Users of a benchtop refrigerated bath vacuum its condenser every month, so the front that covers it must pull off without tools and go back by hand, while letting in the air for a 190 mm fan. Taking x from the centreline, y back from the deck's front edge and z up from the bench, in mm, the cabinet's front face is at y 1.4 and holds spring clips at x ±129, z 75 and 475, for 5.6 mm ball studs whose seats lie at y -3 and whose thread-forming shanks are 4 mm thick and 9 long. The condenser's open face is 204 wide and spans z 47 to 297; the deck's skirt begins at z 505, and the front may stand out 40 mm and be 320 wide. It encloses a compartment with mains wiring, in room air, and 2,000 are made a year.

The front has to breathe over the whole condenser and come away with a pull. Ten louvres with their own ducts, four stud bosses and a bowed face come out of one injection mould, and ABS V0 suits a cover near mains wiring.

- **Air:** each louvre narrows to no less than 222 x 13.8 mm at the back, less a 2.6 mm rib. Ten give 10 x 219 x 13.8 mm = 302 cm², more than the fan's 284 cm² disc. They are wider than the condenser's face.
- **Slats:** the ducts have 2.2 mm walls and are hollow between. The centre rib ties the slats at mid-width and starts 13 mm behind the front.
- **Studs:** 8 mm bosses have 3.2 mm holes, 10.5 mm deep, so the 9 mm shanks do not bottom.
- **Moulding:** the face and sides are 3 mm thick. The sides taper about 1.5° and the slats about 1°, so everything leaves the mould in one direction.

The top edge, at z 504.5, clears the skirt by 0.5 mm.

The part in CadQuery (millimetres):

```python
"""Front panel."""

import math

import cadquery as cq

DECK_Z = 520
PANEL_W, PANEL_Y, PANEL_REAR, PANEL_Z, PANEL_TOP, PANEL_BOW_R, PANEL_WALL = 289, -25, 1.2, 21, 504.5, 1050, 3
PANEL_BROW, PANEL_CHIN = (4, 9.5), (39, 19)  # the bevels' heights at the sides and in the middle
LOUVRES, LOUVRE_W, LOUVRE_H, LOUVRE_PITCH, LOUVRE_TOP, LOUVRE_SAG = 10, 236, 14.8, 24.6, 293, 7
LOUVRE_SPLAY, SLAT_WALL, RIB_Y = 7, 2.2, -12
STUD_X = 129
STUD_ZS = (75, 475)
STUD_Y = -3
BOTH = (-1, 1)

STUDS = [(s * STUD_X, z) for s in BOTH for z in STUD_ZS]


def corner(x, end, middle, r, way):
    """A round corner from the side at x to the parabola through end and middle: start, midpoint, end."""
    px = x
    for _ in range(20):
        angle = math.atan(2 * (end - middle) * px / x**2) + way * math.pi / 2
        px = x - r + r * math.cos(angle)
    z = middle + (end - middle) * (px / x) ** 2 - r * math.sin(angle)
    return [(x - r + r * math.cos(k * angle), z + r * math.sin(k * angle)) for k in (0, 0.5, 1)]


def panel_body(wall=0):
    """The bowed front with its two bevels; with a wall, the room inside it."""
    outlines = []
    for y, inset, brow, chin in ((PANEL_REAR, 0, (0, 0), (0, 0)), (PANEL_Y - 0.5, 0.7, PANEL_BROW, PANEL_CHIN)):
        x, top, low = PANEL_W / 2 - wall - inset, PANEL_TOP - wall, PANEL_Z + 1.4 * wall
        upper = corner(x, top - brow[0], top - brow[1], 4 - wall, 1)
        lower = corner(x, low + chin[0], low + chin[1], 4 - wall, -1)
        upper_left = [(-px, pz) for px, pz in upper]
        lower_left = [(-px, pz) for px, pz in lower]
        outline = (
            cq.Workplane("XZ", origin=(0, y, 0))
            .moveTo(*upper_left[0])
            .threePointArc(upper_left[1], upper_left[2])
            .spline([(0, top - brow[1]), upper[2]], includeCurrent=True)
            .threePointArc(upper[1], upper[0])
            .lineTo(*lower[0])
            .threePointArc(lower[1], lower[2])
            .spline([(0, low + chin[1]), lower_left[2]], includeCurrent=True)
            .threePointArc(lower_left[1], lower_left[0])
            .close()
        )
        outlines.append(outline.val())
    bow = cq.Workplane("XY").center(0, PANEL_Y + PANEL_BOW_R).circle(PANEL_BOW_R - wall).extrude(DECK_Z)
    return cq.Workplane(obj=cq.Solid.makeLoft(outlines, True)).intersect(bow)


def louvre(wall, sag):
    """One air slot with its top edge on z = 0; with a wall, the duct round it."""
    outlines = []
    for y, splay, lean in ((PANEL_Y - 1, 0, 0), (0, LOUVRE_SPLAY, 0.5)):
        x, top, low = LOUVRE_W / 2 + wall - splay, wall - lean, lean - wall - LOUVRE_H
        outline = (
            cq.Workplane("XZ", origin=(0, y, 0))
            .moveTo(-x, low)
            .lineTo(-x, top)
            .lineTo(x, top)
            .lineTo(x, low)
        )
        if sag:
            outline = outline.threePointArc((0, low - sag), (-x, low))
        outlines.append(outline.close().val())
    slot = cq.Workplane(obj=cq.Solid.makeLoft(outlines, True))
    if not wall:
        # the centre rib
        rear = (SLAT_WALL + 0.4) / 2
        front = rear + RIB_Y * math.tan(math.radians(90 - 89))
        rib = (
            cq.Workplane("XY")
            .polyline([(-rear, 0), (-front, RIB_Y), (front, RIB_Y), (rear, 0)])
            .close()
            .extrude(LOUVRE_PITCH, both=True)
        )
        slot = slot.cut(rib)
    return slot


def louvres(wall=0):
    return cq.Workplane("XY").newObject(
        [
            louvre(wall, LOUVRE_SAG * (k == LOUVRES - 1)).translate((0, 0, LOUVRE_TOP - k * LOUVRE_PITCH)).val()
            for k in range(LOUVRES)
        ]
    )


studs = cq.Workplane("XZ", origin=(0, STUD_Y, 0)).pushPoints(STUDS)

# bosses for the ball studs
boss = cq.Solid.makeCone(4, 4.3, 18)
bosses = studs.eachpoint(lambda loc: boss.moved(loc), useLocalCoordinates=True)
room = panel_body(PANEL_WALL).cut(louvres(SLAT_WALL)).cut(bosses)

panel = (
    panel_body()
    .cut(room)
    .cut(louvres())
    .cut(studs.circle(3.2 / 2).extrude(10.5, both=True))
)

result = panel
```
